Each of a shuttle's four wheels needs a tread that grips dusty concrete and can be turned on the spot by the steering. The finished aluminium hub is 94 mm in diameter over 31 mm, with 84 mm shoulders that end 17.5 mm either side of its middle, and twelve 3.2 mm holes run through its rim on an 89 mm circle. The rolling diameter is 110 mm; a wheel carries up to 270 N, passes 9 N m at its peak, takes 160 N sideways, and crosses steps of 5 mm. That makes 800 a year.

A pressed-on ring could creep under torque or walk off sideways, so the tyre is moulded straight onto the hub. TPU suits this: it grips, wears well and can be injected round an insert.

The tread is 8 mm thick, which is what the hub leaves below 110 mm, and gives a little over steps. It is 35 mm wide. On each side a 2 mm lip reaches down to the 84 mm shoulder, and TPU flowing through the twelve holes ties both lips together. If the bond failed, 9 N m at 44.5 mm radius would shear the twelve studs, at both their ends, with about 1 MPa.

The tread falls by 0.6 mm from the middle to each edge. That is 2° of draft, so the mould parts in the middle of the tread, and the wheel stands on a narrower patch when it steers. The outer edges are rounded 5 mm, so they don't catch on joints.

The model, in CadQuery:

```python
"""Tyre."""

import cadquery as cq

WHEEL_D, WHEEL_W, TREAD_T = 110, 35, 8
HUB_D, HUB_SIDE_D, HUB_LIP = WHEEL_D - 2 * TREAD_T, 84, 2
TYRE_HOLES_D, TYRE_HOLES, TYRE_HOLE = 89, 12, 3.2  # the tyre is moulded through these holes of the rim


def flipped(points):
    return [(x, -y) for x, y in points]


r, side, rim = WHEEL_D / 2, WHEEL_W / 2, WHEEL_W / 2 - HUB_LIP
half = [(r - 0.6, side), (HUB_SIDE_D / 2, side), (HUB_SIDE_D / 2, rim), (HUB_D / 2, rim)]
tyre = (
    cq.Workplane("XZ")
    .polyline([(r, 0), *half, *flipped(half[::-1])])
    .close()
    .revolve(360, (0, 0), (0, 1))
    .edges(cq.selectors.RadiusNthSelector(-2))  # the two shoulders of the tread
    .fillet(5)
)

# studs that tie both lips together through the rim
studs = (
    cq.Workplane("XY", origin=(0, 0, -rim))
    .polarArray(TYRE_HOLES_D / 2, 0, 360, TYRE_HOLES)
    .circle(TYRE_HOLE / 2)
    .extrude(2 * rim)
)

result = tyre.union(studs)
```
